A fork slides under each corner of the gripping frame on a rail with two guide blocks. This part holds the blocks to the frame.

Datum is the frame's centre. A cross tube lies at x = 625 to 685 and a side tube at y = 890 to 950, reaching out to x = 737; their tops are flush, and your part lies on them. The blocks hang below, centred at x = 895, y = 562 and 880, each 84 mm long in y and 48 mm wide, with four M6 threads, 9 mm deep, on a 35 mm square. A 1 mm shim goes between. With a loaded fork the inner block pulls down with 2.6 kN. Screws must be reachable from above, as the blocks are lined up after welding. 120 a year, two of this hand per machine.

The blocks hang 210 mm outside the cross tube, so this is a bracket in bending. I use 10 mm S235, laser-cut, drilled, and welded along both tubes.

It spans y = 490 to 950, past both blocks, and reaches x = 937. Four slots of 100 x 18 mm start at x = 705 and leave 388 mm of width. There, 2.6 kN × 190 mm on 6470 mm³ would give about 76 MPa if the whole width shared the load. It doesn't: the inner block sits at one end, and mostly the two strips beside it carry the pull, y = 490 to 576 and 594 to 676. Taken alone, their 168 mm have 2800 mm³ and see about 176 MPa, and the block sags about 2.7 mm. I accept the sag for a fork, but 1.3 against the yield of 235 MPa is too little for a welded plate that is loaded again and again. Before it is made, the plate must go from 10 to 12 mm, with M6 x 20 screws, which leave the same length in the block's thread. That brings about 122 MPa and 1.6 mm.

A tongue 60 mm wide runs back along the side tube to x = 480 for a longer weld. Eight 6.6 mm holes take M6 x 18 screws; through plate and shim, 7 mm remains for the block's 9 mm thread.

The model, in CadQuery:

```python
"""Near corner plate."""

import cadquery as cq


def grid(xs, ys):
    return [(x, y) for x in xs for y in ys]


def both(size, centre=0):
    return (centre - size, centre + size)


def row(first, pitch, count):
    return [first + pitch * k for k in range(count)]


CLEAR = {4: 4.5, 5: 5.5, 6: 6.6, 8: 9, 10: 11, 12: 13.5, 16: 17.5, 20: 22, 24: 26}
FRAME_W = 60
CROSS_X = 655
SIDE_Y = 920
SIDE_IN, SIDE_OUT = both(FRAME_W / 2, SIDE_Y)
CORNER_T = 10
NEAR_X = 895
RAIL_25 = dict(w=23, h=22, top=40, wide=48, long=84, holes=35, screw=6, tap=6, sink=(11, 9))
FORK_BLOCKS = (562, 880)
LONG_HALF = CROSS_X - FRAME_W / 2


def fork_block_screws(x):
    step = RAIL_25["holes"] / 2
    return [(x + a, y + b) for y in FORK_BLOCKS for a, b in grid(both(step), both(step))]


def corner_plate(rail_x, slots):
    return (
        cq.Workplane("XY")
        .polyline([
            (LONG_HALF, 490),
            (rail_x + 42, 490),
            (rail_x + 42, SIDE_OUT),
            (480, SIDE_OUT),
            (480, SIDE_IN),
            (LONG_HALF - 20, SIDE_IN - 10),
            (LONG_HALF, SIDE_IN - 30),
        ])
        .close()
        .pushPoints(fork_block_screws(rail_x))
        .circle(CLEAR[6] / 2)
        .pushPoints(grid((755,), slots))
        .slot2D(100, 18)
        .extrude(CORNER_T)
    )


result = corner_plate(NEAR_X, row(585, 100, 4))
```
